Dust must stay out of the connector box on a servo motor. Design the seal between its cast rim and its flat lid.

With the origin level with the middle of the short sides' screws, x along the box:
- Rim and lid are 116 mm long, from y = −20 to 18.8, with 5 mm corner radii.
- The rim's wall is 3.5 mm thick on three sides and 5 mm at y = 18.8.
- M3 screws pass at (±53, ±14), (0, 14) and (4, −15.5), each in a post that joins the wall and reaches 3.3 mm inwards from the screw's centre.
- The screws are tightened to 0.4 N m. There is no metal stop; the lid should settle about 0.8 mm above the rim.
- Leads and plugs fill the box and must not be fouled.
- The motor's housing may reach 125 °C, and the lid is opened for service.
- One per motor, 3,000 a year.

At 125 °C, and reused after service, the seal is FKM. Sheet 1 mm thick, pressed to 0.8, gives a 20% squeeze.

A flat gasket suits the flat rim, and a steel-rule die cuts outline, opening and holes in one stroke. The outline follows the lid, so it is easy to lay in place. The band is 3.2 mm wide, 0.3 less than the thinner walls, so it doesn't hang into the box along them.

Round each screw the band widens into a lobe that surrounds the hole, so that dust can't enter along the screw. The lobes reach 5 mm from the screw's centre, which leaves 3.3 mm of rubber beside a 3.4 mm hole; 1.6 mm of it lies on the post and is squeezed, and the rest overhangs. Their inner corners are rounded at 3 mm. The screws also locate the gasket, and the odd hole at (4, −15.5) shows which way round it goes.

CAD program (build123d, mm):

```python
"""Lid gasket."""

import math
from build123d import *

GASKET_T = 1
CLEAR = {3: 3.4, 4: 4.5, 5: 5.5}
BOX_L = 116
BOX_W = 40
BOX_R = 5
LID_SCREW = (53, 14)
LID_LAND = 3.2
LID_LOBE = 5
LID_BACK_SCREW = (4, -15.5)  # its post stands aside, so that the phase leads pass and the winding's plug can be drawn
SOCKET_FACE = BOX_W / 2 - 1.2


def mirrored(quarter):
    """A whole outline from its first quarter, counterclockwise."""
    half = [*quarter, *((-p[0], *p[1:]) for p in reversed(quarter))]
    return [*half, *((p[0], -p[1], *p[2:]) for p in reversed(half))]


def corners(x, y):
    return mirrored([(x, y)])


LID_MIDDLE_HOLES = [(0, LID_SCREW[1]), LID_BACK_SCREW]
LID_HOLES = [*corners(*LID_SCREW), *LID_MIDDLE_HOLES]


def polygon(points, plane=Plane.XY):
    """A sketch through the points; a third number rounds that corner."""
    with BuildSketch() as flat:
        Polygon(*[p[:2] for p in points], align=None)
        for radius in {p[2] for p in points if len(p) > 2}:
            rounded = [p[:2] for p in points if p[2:] == (radius,)]
            fillet([v for v in flat.vertices() if any(math.dist((v.X, v.Y), p) < 1e-4 for p in rounded)], radius)
    face = flat.sketch.faces()[0]
    return plane * (face if face.normal_at().Z > 0 else -face)


def drill(seats, d, depth):
    """Plain holes, from just above each seat."""
    with Locations(*seats), Locations((0, 0, 1)):
        Cylinder(d / 2, depth + 1, align=(Align.CENTER, Align.CENTER, Align.MAX), mode=Mode.SUBTRACT)


def level(points, z):
    return [Location((x, y, z)) for x, y in points]


def lid_outline():
    return [(BOX_L / 2, -BOX_W / 2, BOX_R), (BOX_L / 2, SOCKET_FACE, BOX_R), (-BOX_L / 2, SOCKET_FACE, BOX_R), (-BOX_L / 2, -BOX_W / 2, BOX_R)]


def lid_opening():
    x, y, post_x, post_y = BOX_L / 2 - LID_LAND, BOX_W / 2 - LID_LAND, LID_SCREW[0] - LID_LOBE, LID_SCREW[1] - LID_LOBE
    front = SOCKET_FACE - LID_LAND
    right = [(post_x, -y, 1), (post_x, -post_y, 3), (x, -post_y, 1), (x, post_y, 1), (post_x, post_y, 3), (post_x, front, 1)]
    front_lobe, back_lobe = ([(u + side, land, 1), (u + side, v - side, 3), (u - side, v - side, 3), (u - side, land, 1)]
                             for (u, v), land, side in zip(LID_MIDDLE_HOLES, (front, -y), (LID_LOBE, -LID_LOBE)))
    return [*right, *front_lobe, *((-p[0], *p[1:]) for p in reversed(right)), *back_lobe]


with BuildPart() as gasket:
    extrude(polygon(lid_outline()), GASKET_T)
    extrude(polygon(lid_opening()), GASKET_T, mode=Mode.SUBTRACT)
    drill(level(LID_HOLES, GASKET_T), CLEAR[3], GASKET_T)

result = gasket.part
```
